We need a nut that clamps a ring of motor magnets on a spindle stub and backs up its adhesive.

Datum: the rear end of the magnet ring. The stub is threaded M12 × 0.75 from 0.8 mm to 6 mm behind it. The ring's steel core runs from 14 to 20 mm across; the magnets lie outside that and must not be pressed on. A fixed sensor board with a 20 mm hole surrounds the stub from 1 mm behind the datum, and its sensors read the magnets' field. An encoder disc starts at 6 mm. The stub turns at 15,000 rpm, and peak motor torque is 0.4 N m in either direction. A spanner must reach the nut from behind before the boards go on. Two hundred are used each year.

The 20 mm limits settle the outside. I take hexagon bar, 16 mm across flats, and turn its corners down to 18 mm. The nut then bears on the steel core only and clears the board's hole by 1 mm all round.

It is 4 mm thick, which leaves 2 mm to the encoder disc. The thread engages over 3.2 mm, a little over four turns. To hold 0.4 N m by friction on its own face, at about 7.7 mm radius and 0.15 friction, the nut needs 0.4 / (0.15 × 0.0077) = 350 N, which is little for an M12 thread. Thread lock keeps it from backing off, since the torque reverses.

The steel is 303. It is practically non-magnetic, so it hardly disturbs the field at the sensors. The nut is drilled, tapped and parted from the bar, then faced so that it sits square.

The model, in CadQuery:

```python
"""Rotor nut."""

import math

import cadquery as cq

EDGE = 0.3
NUT_THREAD = 12
NUT_D = 18
NUT_AF = 16
NUT_L = 4

hexagon = cq.Workplane("XY").polygon(6, NUT_AF / math.cos(math.pi / 6)).extrude(NUT_L)

nut = (
    cq.Workplane("XY")
    .circle(NUT_D / 2)
    .extrude(NUT_L)
    .faces("<Z or >Z")
    .edges()
    .chamfer(EDGE)
    .intersect(hexagon)
    .faces(">Z")
    .workplane(origin=(0, 0, NUT_L))
    .hole(NUT_THREAD)
)

result = nut
```
